Four uprights, 300 a year, tie the chassis plate of a wheeled indoor robot to its top frame and hold the edges of the body panels. Heights are from the floor: the chassis plate lies at 260 to 270 mm and has a 40 × 60 mm notch for each upright, the top frame's underside is at 1,098 mm, nothing may hang below 80 mm, and panel flanges lie against the side facing the machine's centre line, held by M4 screws at 110, 170, 560 and 930 mm, 15 mm from the notch's inner edge. Each carries up to 250 N from the top frame, the front pair also a 3 kg door on hinge blocks centred at 470 and 1,020 mm, and the flanges lie to the left of some uprights and to the right of others.

The load is small: 250 N on about 390 mm² of section is 0.6 MPa. What sizes the post is the need for flat faces to weld to and enough wall to hold a thread. I use 30 × 30 mm square steel tube with a 4 mm wall, which gives an M4 screw 5.7 turns without nuts that nobody could reach once the panels are on.

The tube is sawn to 1,013 mm, from 85 mm above the floor to the top frame, and welded to both plates. Four threads are drilled and tapped in a jig on each of two opposite sides. Half of them stay empty, and one post would fit all four corners without them: the threads lie on the middle of the face, so a post with a single row needs only a half turn about its length to serve the other side. All the second row does is spare the welder from looking which way the threads face, and it costs 1,200 threads a year to tap and mask. It should be left out before the posts are ordered; a pin in the welding jig that enters one of the remaining threads then sets the right side. The posts are powder coated with the welded frame, with the threads masked.

The model, in build123d:

```python
"""End post."""

from collections import defaultdict, namedtuple
from build123d import *

SKIN = 2
SKIRT_LOW = 80
TOP_Z = 1105
STRIP_SCREW_Z = (110, 170, 560, 930)
FRAME_T = 5
FRAME_Z = TOP_Z - SKIN - FRAME_T
POST = 30
POST_WALL = 4
POST_R = 6
END_POST_LOW = SKIRT_LOW + 5
PITCH = {3: 0.5, 4: 0.7, 5: 0.8, 6: 1, 8: 1.25, 10: 1.5}
TAP_DRILL = {3: 2.5, 4: 3.3, 5: 4.2, 6: 5, 8: 6.8, 10: 8.5}
COUNTERBORE = {3: 6, 4: 8, 5: 10, 6: 11, 8: 13.5, 10: 18}
X = Vector(1, 0, 0)
LOW = (Align.CENTER, Align.CENTER, Align.MIN)
Drilling = namedtuple("Drilling", "at along d depth m thread sunk cone through reamed fine", defaults=(0, 0, 0, 0, True, False, 0))


def tapped(m, points, along, thread, through=True):
    return [Drilling(Vector(p), along, TAP_DRILL[m], thread if through else thread + 1.6 * PITCH[m], m, thread, through=through) for p in points]


def drill(holes):
    """Cuts the holes from the part that is being built, like ones as one pattern."""
    patterns = defaultdict(list)
    for h in holes:
        patterns[h._replace(at=None, along=None)].append(Plane(h.at - h.along * 0.5, z_dir=h.along))
    for h, planes in patterns.items():
        over = 1 if h.through else 0.5
        with Locations(*planes):
            if h.thread < h.depth:
                Cylinder(h.d / 2, h.depth + over, align=LOW, mode=Mode.SUBTRACT)
            if h.thread:
                Cylinder(h.m / 2, h.thread + over, align=LOW, mode=Mode.SUBTRACT)
            if h.sunk:
                Cylinder(COUNTERBORE[h.m] / 2, h.sunk + 0.5, align=LOW, mode=Mode.SUBTRACT)
            if h.cone:
                Cone(h.cone / 2 + 0.5, 1, h.cone / 2 - 0.5, align=LOW, mode=Mode.SUBTRACT)


def box_tube(width, depth, low, high):
    with BuildSketch() as section:
        RectangleRounded(width, depth, POST_R)
        RectangleRounded(width - 2 * POST_WALL, depth - 2 * POST_WALL, POST_R - POST_WALL, mode=Mode.SUBTRACT)
    extrude(section.sketch.moved(Pos(0, 0, low)), high - low)


END_POST_HOLES = [h for s in (-1, 1) for h in tapped(4, [(s * POST / 2, 0, z) for z in STRIP_SCREW_Z], X * -s, POST_WALL)]

with BuildPart() as post:
    box_tube(POST, POST, END_POST_LOW, FRAME_Z)
    drill(END_POST_HOLES)

result = post.part
```
